A quadcopter's camera tilts inside this link, which itself rolls on a motor behind it. Datum: the camera's centre; x sideways, y aft, z up, mm.

- Roll motor's turning face: y = 27. Pitch motor's fixed face: x = 21.5, facing outward, with the motor on the camera's side of it. Both have a 6 pilot and three M2 on an 11 circle; M2 × 4 screws. The pitch motor's leads leave its face 5.8 aft of its axis.
- Opposite, at x = −20.5 to −23.5, a 683 ball bearing (7 outside, 3 wide) carries the camera in line with the pitch motor.
- An M2 stop screw on the camera, 6.2 aft of the pitch axis when level, reaches x = −24. Tilt needed: 90° down, 25° up, stopping soon after.
- Two 2.5 pins at x = ±6.5, z = 12.8, behind the camera, should stop roll near 35°.
- Leads with plugs come through the roll shaft and go on to the pitch motor and through its shaft.
- Three snap caps, 19 across, close the link behind both motor faces and outside the bearing. Their sprung arms are 15.4 across and reach in by 2.15; the barbs on them are 16.6 across.
- Annual quantity: 200. Vibration up to 120 Hz.

Pitch motor and bearing must stay in line while the craft shakes, so I join them with a U milled from one piece of 6061. It is 5.5 mm thick and 11 mm high. With that height its top edge meets the stop pins at 35° of roll.

Three round pads, 19 mm across, carry the motors and the bearing. The motor floors are 1.8 mm, so M2 × 4 screws enter by 2.2 mm, with recesses behind for heads and leads.

The bearing's seat is 7.2 mm for a 7 mm ring. A press fit would force the camera to whatever line the machining left. With 0.1 mm all round, the bearing goes in last, finds the pitch motor's axis and is bonded there.

Round the seat runs a curved slot, 2.4 mm wide, for the stop screw. With the screw's play it stops the camera at about 95° down and 28° up. An open channel, 5 mm wide, follows the outside of one corner, so leads are laid in with their plugs on.

The model, in FreeCAD:

```python
"""Roll yoke."""

import math
import FreeCAD as App
import Part
from FreeCAD import Vector

CLEAR = {2: 2.4, 2.5: 2.8, 3: 3.3}
LEAD_IN = 0.3
GM_H = 7.5
GM_PCD = 11
GM_PILOT = 6
GM_LEADS_X = -5.8
GM_LEADS_D = 3.6
PAD_D, PAD_T, PAD_FLOOR, PAD_ROOM, PAD_BLEND = 19, 5.5, 1.8, 15.6, 4.2
CHANNEL_W, CHANNEL_DEPTH, CHANNEL_END, CHANNEL_RUN = 5, PAD_T - PAD_FLOOR, 7, (10, 7)  # open along the outside of one corner, from pad to pad
CLIP_Z = (0.75, 2.15)
CLIP_BARB = 0.5
CLIP_ROOM = 2.4
CLIP_LIP, CLIP_GROOVE_D = CLIP_Z[0] + 0.05, PAD_ROOM + 2 * CLIP_BARB + 0.3
CAMERA_FLAT = 14
YOKE_IN = CAMERA_FLAT + GM_H
YOKE_OUT = YOKE_IN + PAD_T
YOKE_H, YOKE_BEND = 11, 9
PITCH_SLOT = (-93, 26)
PITCH_SLOT_W = 2.4
PITCH_PIN_R = 6.2
IDLER_SEAT = 7.2
X, Y, Z = Vector(1, 0, 0), Vector(0, 1, 0), Vector(0, 0, 1)


def polar(radius, angle):
    return radius * math.cos(math.radians(angle)), radius * math.sin(math.radians(angle))


def circle_of(diameter, count, start=0):
    return [polar(diameter / 2, start + 360 * k / count) for k in range(count)]


def line(a, b):
    return Part.LineSegment(a, b).toShape()


def arc(a, b, c):
    return Part.Arc(a, b, c).toShape()


def bore(d, at, way, depth, lead=0):
    """A hole to cut from the part, with a lead-in if asked."""
    hole = Part.makeCylinder(d / 2, depth, at, way)
    if lead:
        hole = hole.fuse(Part.makeCone(d / 2 + lead, d / 2, lead, at, way))
    return hole


def motor_holes(stator, play=0):
    """The pilot and three screw holes of a gimbal motor that stands on a face, and a stator's lead hole; one screw lies along its x."""
    holes = [bore(GM_PILOT + play, Vector(0, 0, 0), -Z, PAD_FLOOR)]
    for x, y in circle_of(GM_PCD, 3):
        holes.append(bore(CLEAR[2], Vector(x, y, 0), -Z, PAD_FLOOR))
    if stator:
        holes.append(bore(GM_LEADS_D, Vector(GM_LEADS_X, 0, 0), -Z, PAD_FLOOR))
    return holes


def cap_seat(depth):
    """The hollow in a pad's back, with the groove that its cap snaps into."""
    return [
        bore(PAD_ROOM, Vector(0, 0, -PAD_T), Z, depth),
        bore(CLIP_GROOVE_D, Vector(0, 0, CLIP_LIP - PAD_T), Z, CLIP_ROOM - CLIP_LIP),
    ]


def motor_pad(stator):
    """The hollows behind the face that carries a motor: room for screw heads and leads."""
    return cap_seat(PAD_T - PAD_FLOOR) + motor_holes(stator)


# Each face's frame has its z out of the pad
ROLL_ROTOR = App.Placement(Vector(0, YOKE_OUT, 0), App.Rotation(-X, Z, Y, "ZXY"))
PITCH_STATOR = App.Placement(Vector(YOKE_IN, 0, 0), App.Rotation(-Y, Z, -X, "ZXY"))
IDLER = App.Placement(Vector(-YOKE_IN, 0, 0), App.Rotation(-Y, -Z, X, "ZXY"))
YOKE_CORNER = (YOKE_OUT, YOKE_OUT, YOKE_BEND + PAD_T)


def channel(corner):
    """A link's cable channel, round the outside of its corner."""
    # The centres of the arcs that form the channel's two ends lie on u and v
    u, v, radius = (size + CHANNEL_END - CHANNEL_DEPTH for size in corner)
    start, end = CHANNEL_RUN
    r = CHANNEL_END
    cx, cy = u - radius, v - radius
    z = -CHANNEL_W / 2

    def bend(size):
        dx, dy = polar(size, 45)
        return Vector(cx + dx, cy + dy, z)

    outline = Part.Wire([
        arc(Vector(start, v - r, z), Vector(start - r, v, z), Vector(start, v + r, z)),
        line(Vector(start, v + r, z), Vector(cx, v + r, z)),
        arc(Vector(cx, v + r, z), bend(radius + r), Vector(u + r, cy, z)),
        line(Vector(u + r, cy, z), Vector(u + r, end, z)),
        arc(Vector(u + r, end, z), Vector(u, end - r, z), Vector(u - r, end, z)),
        line(Vector(u - r, end, z), Vector(u - r, cy, z)),
        arc(Vector(u - r, cy, z), bend(radius - r), Vector(cx, v - r, z)),
        line(Vector(cx, v - r, z), Vector(start, v - r, z)),
    ])
    return Part.Face(outline).extrude(Vector(0, 0, CHANNEL_W))


def pad_outline(width, length, both=False):
    """A round pad, blended into the bar that leaves it along y."""
    r = PAD_D / 2
    w = width / 2
    # Centre of the blend, which touches both the bar and the pad
    u = w + PAD_BLEND
    v = math.sqrt((r + PAD_BLEND) ** 2 - u ** 2)
    half = math.atan2(v, u) / 2
    mx, my = u - PAD_BLEND * math.cos(half), v - PAD_BLEND * math.sin(half)
    k = r / (r + PAD_BLEND)
    rx, ry = u * k, v * k
    bar = [
        arc(Vector(rx, ry, 0), Vector(mx, my, 0), Vector(w, v, 0)),
        line(Vector(w, v, 0), Vector(w, length, 0)),
        line(Vector(w, length, 0), Vector(-w, length, 0)),
        line(Vector(-w, length, 0), Vector(-w, v, 0)),
        arc(Vector(-w, v, 0), Vector(-mx, my, 0), Vector(-rx, ry, 0)),
    ]
    if both:
        edges = bar + [arc(Vector(-rx, ry, 0), Vector(-r, 0, 0), Vector(-rx, -ry, 0))]
        edges += [e.rotated(Vector(0, 0, 0), Z, 180) for e in bar]
        edges += [arc(Vector(rx, -ry, 0), Vector(r, 0, 0), Vector(rx, ry, 0))]
    else:
        edges = bar + [arc(Vector(-rx, ry, 0), Vector(0, -r, 0), Vector(rx, ry, 0))]
    return Part.Face(Part.Wire(edges))


def yoke_block(half, radius):
    """A block with its two far corners rounded."""
    block = Part.makeBox(2 * half, half, YOKE_H, Vector(-half, 0, -YOKE_H / 2))
    corners = [e for e in block.Edges if e.BoundBox.ZLength > 1 and e.CenterOfMass.y > half - 0.01]
    return block.makeFillet(radius, corners)


def yoke_pad(face, both=False):
    """One of the yoke's three pads, behind its motor's face."""
    pad = pad_outline(YOKE_H, YOKE_IN - YOKE_BEND, both).extrude(Vector(0, 0, -PAD_T))
    return pad.rotated(Vector(0, 0, 0), Z, 90).transformed(face.toMatrix())


def pitch_slot():
    start, end = -PITCH_SLOT[1], -PITCH_SLOT[0]
    inner, outer = PITCH_PIN_R - PITCH_SLOT_W / 2, PITCH_PIN_R + PITCH_SLOT_W / 2

    def point(radius, angle):
        return Vector(-YOKE_IN, *polar(radius, angle))

    start_tip = point(PITCH_PIN_R, start) + Vector(0, *polar(PITCH_SLOT_W / 2, start - 90))
    end_tip = point(PITCH_PIN_R, end) + Vector(0, *polar(PITCH_SLOT_W / 2, end + 90))
    middle = (start + end) / 2
    slot = Part.Wire([
        arc(point(outer, start), point(outer, middle), point(outer, end)),
        arc(point(outer, end), end_tip, point(inner, end)),
        arc(point(inner, end), point(inner, middle), point(inner, start)),
        arc(point(inner, start), start_tip, point(outer, start)),
    ])
    return Part.Face(slot).extrude(Vector(-PAD_T, 0, 0))


yoke = yoke_block(YOKE_OUT, YOKE_BEND + PAD_T).cut(yoke_block(YOKE_IN, YOKE_BEND))
for pad in (yoke_pad(ROLL_ROTOR, both=True), yoke_pad(PITCH_STATOR), yoke_pad(IDLER)):
    yoke = yoke.fuse(pad).removeSplitter()

idler_seat = bore(IDLER_SEAT, Vector(0, 0, CLIP_ROOM - PAD_T), Z, PAD_T - CLIP_ROOM, lead=LEAD_IN)
for face, hollows in (
    (ROLL_ROTOR, motor_pad(False)),
    (PITCH_STATOR, motor_pad(True)),
    (IDLER, cap_seat(CLIP_ROOM) + [idler_seat]),
):
    for hollow in hollows:
        yoke = yoke.cut(hollow.transformed(face.toMatrix()))
yoke = yoke.cut(pitch_slot())
yoke = yoke.cut(channel(YOKE_CORNER))

result = yoke.removeSplitter()
Part.show(result)
```
